We need the wheel that a pendulum clock's verge lets through, half a tooth at each beat. It turns 2.57 times a minute at 154.3 beats a minute. It is pressed on a knurled brass seat of 4.4 mm nominal diameter and 1.2 mm length. The verge's axis is 16.8 mm from the wheel's, and its hardened pallets, 2 mm thick, are ground for tooth tips on a circle of 12 mm radius. Only the tips may touch them. The torque is tiny, about 0.5 N·mm at most, and the wheel starts and stops at every beat. One per clock, 20,000 a year.

154.3 beats at 2.57 turns a minute is 60 beats a turn, so the wheel has 30 teeth. At 0.5 N·mm the tip force is about 0.04 N. Strength hardly matters; lightness does, because every beat has to start the wheel again.

I use 0.6 mm hard brass with five spokes 1.5 mm wide. The rim keeps about 1.4 mm under the teeth, and the hub 1.8 mm round the bore.

The teeth lean forward, their fronts undercut by 4.5°, so that only the tips meet the pallets. Each tip has a land of 0.7°, about 0.15 mm, which won't bruise as a knife edge would.

Even spacing sets an even beat. The blank is therefore stamped with its crossings and bore, and the teeth are then milled and topped about that bore. The gaps have round bottoms of 0.55 mm radius, so that a 1 mm cutter can make them.

The part in CadQuery (millimetres):

```python
"""Escape wheel."""

from math import cos, hypot, radians, sin
import cadquery as cq


def polar(r, angle, about=(0, 0)):
    return (about[0] + r * cos(radians(angle)), about[1] + r * sin(radians(angle)))


SEAT_D = 4.4
ESCAPE_TEETH = 30
ESCAPE_R = 12
ESCAPE_T = 0.6
TOOTH_TIP = 0.7


def crossings(hub, rim, spoke, thickness, count=5):
    """The windows between a wheel's spokes, the first spoke on the x axis."""
    spokes = (
        cq.Workplane("XY")
        .polarArray((rim + 1) / 2, 0, 360, count)
        .box(rim + 1, spoke, thickness, centered=(True, True, False))
    )
    return (
        cq.Workplane("XY")
        .circle(rim)
        .circle(hub)
        .extrude(thickness)
        .cut(spokes)
        .edges("|Z")
        .fillet(0.7)
    )


def escape_tooth(angle):
    """A tip and the root of the gap ahead of it; the teeth lean forward, so that only their tips touch the pallets."""
    return [
        polar(ESCAPE_R, angle - TOOTH_TIP),
        polar(ESCAPE_R, angle),
        polar(ESCAPE_R - 3.7, angle - 2),
    ]


outline = [point for i in range(ESCAPE_TEETH) for point in escape_tooth(i * 360 / ESCAPE_TEETH)]

result = (
    cq.Workplane("XY")
    .polyline(outline)
    .close()
    .extrude(ESCAPE_T)
    # round the bottoms of the gaps
    .edges("|Z")
    .filter(lambda e: hypot(e.Center().x, e.Center().y) < ESCAPE_R - 1)
    .fillet(0.55)
    .cut(cq.Workplane("XY").circle(SEAT_D / 2).extrude(ESCAPE_T))
    .cut(crossings(4, 8.2, 1.5, ESCAPE_T))
)
```
